- Four of these clamp a servo motor together, from the rear bracket through the steel stack into the front bracket. Both brackets are die-cast aluminium.
- Thread M4. Clamping force 3.2 kN each, kept through heating and vibration.
- Datum: the seat under the head. The tapped hole begins 101.5 mm from it and has 10.1 mm of full thread. On the way the bolt passes 4.5 mm holes.
- The seat is at the bottom of a bore 8 mm across and 39 mm deep, which is also the only way in for a tool.
- A sealed well, dry in use.
- 20,000 a year.

3.2 kN on M4's 8.78 mm² is 364 MPa. That calls for class 8.8, which yields at 640 MPa, so I use 23MnB4, headed, rolled and hardened.

The bolt is 110 mm long. That puts 8.5 mm of it into the tapped hole, about twice its diameter, as aluminium threads need, and it stops short of the end of the thread. The long shank stretches about 0.13 mm under load, so a little settling costs little force.

The aluminium under the head is the weak side. A collar 7.6 mm across spreads the load, and still enters the 8 mm bore. Allowing for its rounded edge and the 4.5 mm hole, the pressure is 3,200 / 24.8 = 129 MPa.

No spanner reaches down the bore, so the 7 mm head has a 3 mm hexagon socket, 2.2 mm deep.

The model, in CadQuery:

```python
"""Tie bolt."""

import math

import cadquery as cq

TIE_D = 4
TIE_L = 110
TIE_HEAD_D, TIE_HEAD_H, TIE_SOCKET, TIE_SOCKET_DEPTH = 7, 4, 3, 2.2  # head as ISO 4762
TIE_COLLAR_D, TIE_COLLAR_T = 7.6, 1  # class 8.8, 2.5 N m with thread locker: 3.2 kN, 130 MPa under the collar
LEAD = 0.5  # lead-in chamfer

r = TIE_D / 2
head, collar = TIE_HEAD_D / 2, TIE_COLLAR_D / 2

bolt = (
    cq.Workplane("XZ")
    .polyline([
        (0, -TIE_L),
        (r - LEAD, -TIE_L),
        (r, LEAD - TIE_L),
        (r, 0),
        (collar, 0),
        (collar, TIE_COLLAR_T),
        (head, TIE_COLLAR_T + 0.5),
        (head, TIE_HEAD_H),
        (0, TIE_HEAD_H),
    ])
    .close()
    .revolve(360, (0, 0, 0), (0, 1, 0))
)
bolt = bolt.edges(cq.selectors.BoxSelector((-5, -5, -0.1), (5, 5, 0.1))).fillet(0.2)
bolt = bolt.faces(">Z").edges().fillet(0.4)

socket = (
    cq.Workplane("XY", origin=(0, 0, TIE_HEAD_H))
    .polygon(6, TIE_SOCKET / math.cos(math.pi / 6))
    .extrude(-TIE_SOCKET_DEPTH)
)

result = bolt.cut(socket)
```
